- Job: carry the battery low in a small self-driving robot, and stiffen the flat chassis plate above it.
- Datum: floor under the robot's middle, x forward. The plate's underside is at 156; the tub is welded there.
- Battery: 300 x 150 x 130, 7.5 kg, centred at x = -175, lowered in from above.
- Bending: drive wheels push up with 850 N near the middle, between castors 610 apart.
- Room: castor tyres swing to 90 from the centre line. Stay at least 45 off the floor. Length up to 742.
- Charging contacts: a pair 60 long and 64 wide overall at x = 310, reached from below. Their carrier lies on the tub's floor with M3 screws at ±40 along and ±55 across.
- An ultrasonic sensor on each side at x = 357, height 96, with M3 screws 52 apart vertically and a lead through the wall.
- Indoors. 100 a year.

The tub has to be a beam as well as a box, so it is a channel: one blank of 3 mm S235, laser-cut and bent twice.

It is 166 wide outside. That leaves 5 each side of the battery and 7 to the swinging castors. The floor's underside is at 50, which makes the channel 106 deep. The bending moment is 850 N x 0.61 m / 4 = 130 N m. The open channel alone takes that at about 7 MPa, so its depth serves stiffness more than strength.

It runs 736 long, nearly the whole chassis, so that contacts and sensors find a wall too. The contact window is 78 x 74, which leaves 7 round the contacts. It sits near the front castors, where there is little bending. The M3 threads are cut straight into the sheet, since they hold only light parts. One 12 mm hole in each wall passes the sensor's lead.

CAD program (CadQuery, mm):

```python
"""Battery tub. The backbone: a channel along its own y, welded under the chassis plate."""

import cadquery as cq

CLEARANCE = 50
PLATE_Z = 156
TUB_Y, TUB_T, TUB_X = 83, 3, 368
CONTACT = (60, 20, 5)
CONTACT_X = 310
CONTACT_Y = 22
CONTACT_PLATE = (100, 130, 5)
SONAR_X, SONAR_Z, SONAR_SCREWS = 357, 96, 52

TUB_FLOOR = CLEARANCE + TUB_T

# bends have an inside radius of one thickness
inside = (
    cq.Workplane("XY", origin=(0, 0, TUB_FLOOR))
    .box(2 * (TUB_Y - TUB_T), 2 * TUB_X, PLATE_Z - TUB_FLOOR, centered=(True, True, False))
    .faces("<Z").edges("|Y").fillet(TUB_T)
)

# window for the charging contacts
window = (
    cq.Workplane("XY", origin=(0, CONTACT_X, CLEARANCE))
    .box(2 * CONTACT_Y + CONTACT[1] + 14, CONTACT[0] + 14, TUB_T, centered=(True, True, False))
    .edges("|Z").fillet(4)
)

result = (
    cq.Workplane("XY", origin=(0, 0, CLEARANCE))
    .box(2 * TUB_Y, 2 * TUB_X, PLATE_Z - CLEARANCE, centered=(True, True, False))
    .faces("<Z").edges("|Y").fillet(2 * TUB_T)
    .cut(inside)
    .cut(window)
    # contact plate screws
    .copyWorkplane(cq.Workplane("XY", origin=(0, CONTACT_X, TUB_FLOOR)))
    .rarray(CONTACT_PLATE[1] - 20, CONTACT_PLATE[0] - 20, 2, 2)
    .hole(3)
    # sonars and their screws, through both sides
    .copyWorkplane(cq.Workplane("YZ", origin=(TUB_Y, SONAR_X, SONAR_Z)))
    .pushPoints([(0, -SONAR_SCREWS / 2), (0, SONAR_SCREWS / 2)])
    .hole(3)
    .copyWorkplane(cq.Workplane("YZ", origin=(TUB_Y, SONAR_X, SONAR_Z)))
    .pushPoints([(0, 0)])
    .hole(12)
)
```
